One crank drives a dancing toy's two legs and its head, at 65 turns a minute and either way round. It takes 20 to 30 mN m, and must slip in its gear at about 75 when a child holds the toy. From the front face of the gearbox, on the crank's axis: the front plate is 1.5 thick with an 18.8 bore; the rear bore is 6.4, from 5.5 to 9.2 behind. Between them sits the gear, a cup open to the front from 1.7 behind, 2.65 deep and 22.8 across inside, with twelve notches of 2.05 radius centred at radius 9.9, and a 6.3 bore in its floor. In front, at a throw of 5, a slotted lever and two leg eyes, all 7.7 wide, lie between 0.2 and 9.3 ahead. The lever's slot has a 0.3 chamfer on the side toward the gearbox. A drop on both feet puts 325 N across them, centred 6.3 ahead; the front eye's middle is 7.8 ahead. 200,000 a year.

The piece has to be a shaft, a bearing and a spring at once, and acetal does all three: it slides well and stands repeated bending. Moulded in one, it saves a separate clutch.

The pin is 7.5 mm across with a core of about 3.4 mm, which keeps the wall even. At its root, 325 × 6.2 / 40 mm³ gives 50 MPa, against a yield near 60. A 0.4 mm fillet eases the corner. If only the front leg lands, the lever grows to 7.7 mm and the pin yields at about 310 N. That is its weak spot.

The front journal is an 18.6 mm drum, wide enough for the pin's whole root: 5 + 3.8 = 8.8 mm from the axis, inside 9.3. The rear one is 6.2 mm.

Four arms, 1.5 mm thick, curve inside the gear's cup, and their noses sit 0.5 mm deep in the notches. Two point each way round, so it slips alike in both directions. The 75 mN m is an estimate to be tested.

The part in FreeCAD (millimetres):

```python
"""Crank. Crank pin, drum journal, four spring arms and the rear journal. Its origin is the output gear's front face.
Two arms point each way round, so the clutch slips alike in both directions: at about 75 mN m, where the dance takes about 20, and 30 at most."""

import math
import FreeCAD as App
import Part
from FreeCAD import Vector

THIN = 1.5  # gearbox walls
RIB = 1.2
BORE_DRAFT = 0.6
PLAY = 0.2  # between moulded pieces that move
WIDE_LEAD = 0.6  # lead-in chamfer where a fit is found blind
THROW = 5
CRANK_PIN, CRANK_BORE, CRANK_FILLET = 7.5, 3.4, 0.4
LEG_Y = -3.3
LEG_T = 6
ROCKER_T = 2.8
BOX_FRONT = ROCKER_T + PLAY  # y of the layers, from the front
OUTPUT_Y, OUTPUT_T, WHEEL_T = BOX_FRONT + THIN + PLAY, 3.6, 2
WHEEL_Y = OUTPUT_Y + OUTPUT_T + PLAY
BOX_SPLIT = WHEEL_Y + WHEEL_T + PLAY
BOX_BACK = BOX_SPLIT + THIN
DRUM, STUB, STUB_BORE, SPIDER_D, SPIDER_T = 18.6, 6.2, 2.6, 17, 2.6  # the crank's two journals, and its clutch
CLUTCH_R, CLUTCH_ARM, CLUTCH_ARC, CLUTCH_SPOKE, CLUTCH_GAP = 10.45, 1.5, 60, 2.2, 3.6  # spring arms: an arc from spoke to nose
CLUTCH_NOSE = 2
CLUTCH_BITE = 0.5


def rod(x, z, y0, y1, d, draft=0.0):
    """A boss, peg or hole along y, d across at y0, narrowing toward y1."""
    at, way, long = Vector(x, y0, z), Vector(0, y1 - y0, 0), abs(y1 - y0)
    if draft:
        return Part.makeCone(d / 2, d / 2 - long * math.tan(math.radians(draft)), long, at, way)
    return Part.makeCylinder(d / 2, long, at, way)


def bore(x, z, y0, y1, d):
    """A deep hole from its mouth at y0, d across at its middle."""
    return rod(x, z, y0, y1, d + abs(y1 - y0) * math.tan(math.radians(BORE_DRAFT)), BORE_DRAFT)


def peg(x, z, y0, y1, d, draft, size):
    """A rod whose free end, at y1, is chamfered."""
    solid = rod(x, z, y0, y1, d, draft)
    return solid.makeChamfer(size, [e for e in solid.Edges if abs(e.CenterOfMass.y - y1) < 0.01])


def bar(z0, z1, wide, thick):
    """A round-ended bar along z, from y = 0 back."""
    r = wide / 2
    a, b, c, d = Vector(-r, 0, z0), Vector(r, 0, z0), Vector(r, 0, z1), Vector(-r, 0, z1)
    wire = Part.Wire([
        Part.Arc(a, Vector(0, 0, z0 - r), b).toShape(),
        Part.LineSegment(b, c).toShape(),
        Part.Arc(c, Vector(0, 0, z1 + r), d).toShape(),
        Part.LineSegment(d, a).toShape(),
    ])
    return Part.Face(wire).extrude(Vector(0, thick, 0))


CLUTCH_BORE = CLUTCH_R + CLUTCH_ARM / 2 + PLAY  # radius
CLUTCH_NOSE_R = CLUTCH_BORE + CLUTCH_BITE - CLUTCH_NOSE
CRANK_TIP = LEG_Y - LEG_T / 2 - OUTPUT_Y

face, end = BOX_FRONT - 0.1 - OUTPUT_Y, BOX_BACK - 0.3 - OUTPUT_Y

crank = rod(0, 0, 0, face, DRUM)
crank = crank.fuse(peg(0, THROW, face, CRANK_TIP, CRANK_PIN + 0.06, BORE_DRAFT, WIDE_LEAD)).removeSplitter()
crank = crank.makeFillet(CRANK_FILLET, [
    e for e in crank.Edges
    if isinstance(e.Curve, Part.Circle) and abs(e.CenterOfMass.y - face) < 0.01 and e.Curve.Radius < DRUM / 4
])

noses = []
for angle in (CLUTCH_ARC, 180 - CLUTCH_ARC, 180 + CLUTCH_ARC, 360 - CLUTCH_ARC):
    a = math.radians(angle)
    noses.append(rod(CLUTCH_NOSE_R * math.cos(a), CLUTCH_NOSE_R * math.sin(a), 0, SPIDER_T, 2 * CLUTCH_NOSE))
arms = rod(0, 0, 0, SPIDER_T, 2 * CLUTCH_R + CLUTCH_ARM).multiFuse(noses)
arms = arms.cut(rod(0, 0, 0, SPIDER_T, 2 * CLUTCH_R - CLUTCH_ARM))
arms = arms.cut(Part.makeBox(CLUTCH_GAP, SPIDER_T, 2 * CLUTCH_BORE, Vector(-CLUTCH_GAP / 2, 0, -CLUTCH_BORE)))

spider = rod(0, 0, 0, SPIDER_T, SPIDER_D).cut(rod(0, 0, 0, SPIDER_T, SPIDER_D - 2 * RIB))
spokes = Part.makeBox(2 * CLUTCH_R, SPIDER_T, CLUTCH_SPOKE, Vector(-CLUTCH_R, 0, -CLUTCH_SPOKE / 2))
web = bar(0, THROW, STUB + 0.4, SPIDER_T)  # the web from journal to pin
clutch = arms.multiFuse([spider, spokes, web]).removeSplitter()

crank = crank.fuse(clutch).removeSplitter()
crank = crank.fuse(peg(0, 0, SPIDER_T, end, STUB + 0.04, BORE_DRAFT, WIDE_LEAD)).removeSplitter()
crank = crank.cut(bore(0, THROW, SPIDER_T, CRANK_TIP + 2, CRANK_BORE - 0.1))
crank = crank.cut(bore(0, 0, end, 0, STUB_BORE))

result = crank.removeSplitter()
Part.show(result)
```
